In a toy with swinging legs, the rear leg must mirror the front one. Their pivots lie level and 58 mm apart. The front leg already has an arm, 3 mm thick, that ends in a round head of 5 mm, 29 mm from its own pivot. Design the piece on the rear leg that this head drives. It fits a square ABS stub, 4.6 mm across and 3 mm long, whose sides are level at mid-swing, and it is joined to it for good. Both legs swing 10° each way, twice a second. When a child holds the rear leg, the head pushes with about 20 N at mid-swing. The piece moves in a gap 4.9 mm wide between a battery bay and the leg's bearing. The yearly need is 400,000.

The two arms swing about different centres, so the head can't simply be pinned. At 10° it lies 29.9 mm from the rear pivot instead of 29. An open fork lets it slide that 0.9 mm: its slot is 5.24 mm wide and runs out at 32 mm, still 2 mm beyond the head's centre.

The piece is flat, 3 mm thick like the arm that it meets, and moulded in ABS so that it glues to an ABS stub. It needs no slides in the mould.

A 9.4 mm hub surrounds a square hole of 4.66 mm. The arm is kept wide there, about 6.2 mm, since bending peaks where it leaves the hub: 20 N × 25.5 mm on a section of 6.2 × 3 mm gives about 27 MPa, against a yield near 40. It narrows to 4.8 mm and widens again round the slot, which leaves each prong 1.8 mm at its tip.

The part in OpenSCAD (millimetres):

```openscad
// Leg fork.

$fn = 96;

SEAM_Z = 26;
FRONT_LEG = [40, SEAM_Z];
REAR_LEG = [98, SEAM_Z];
STUB_KEY = 4.6;
LEVER_T = 3;
LEVER_HUB = 4.7;
LEVER_HEAD = 5;
LEVER_L = (REAR_LEG[0] - FRONT_LEG[0]) / 2;

jaw = LEVER_HEAD / 2 + 0.12;
tip = LEVER_L + 3;

// The outline round two circles.
module belt(a, ra, b, rb) {
    hull() {
        translate(a) circle(ra);
        translate(b) circle(rb);
    }
}

module lever() {
    linear_extrude(LEVER_T)
        difference() {
            union() {
                circle(LEVER_HUB);
                children();
            }
            square(STUB_KEY + 0.06, center = true);
        }
}

module fork() {
    polygon([
        [2, -3.2],
        [LEVER_L - 11, -2.4],
        [LEVER_L - 5, -jaw - 2.5],
        [tip, -jaw - 1.8],
        [tip, jaw + 1.8],
        [LEVER_L - 5, jaw + 2.5],
        [LEVER_L - 11, 2.4],
        [2, 3.2]
    ]);
}

lever()
    difference() {
        fork();
        belt([LEVER_L - 0.5, 0], jaw, [tip + 2, 0], jaw);
    }
```
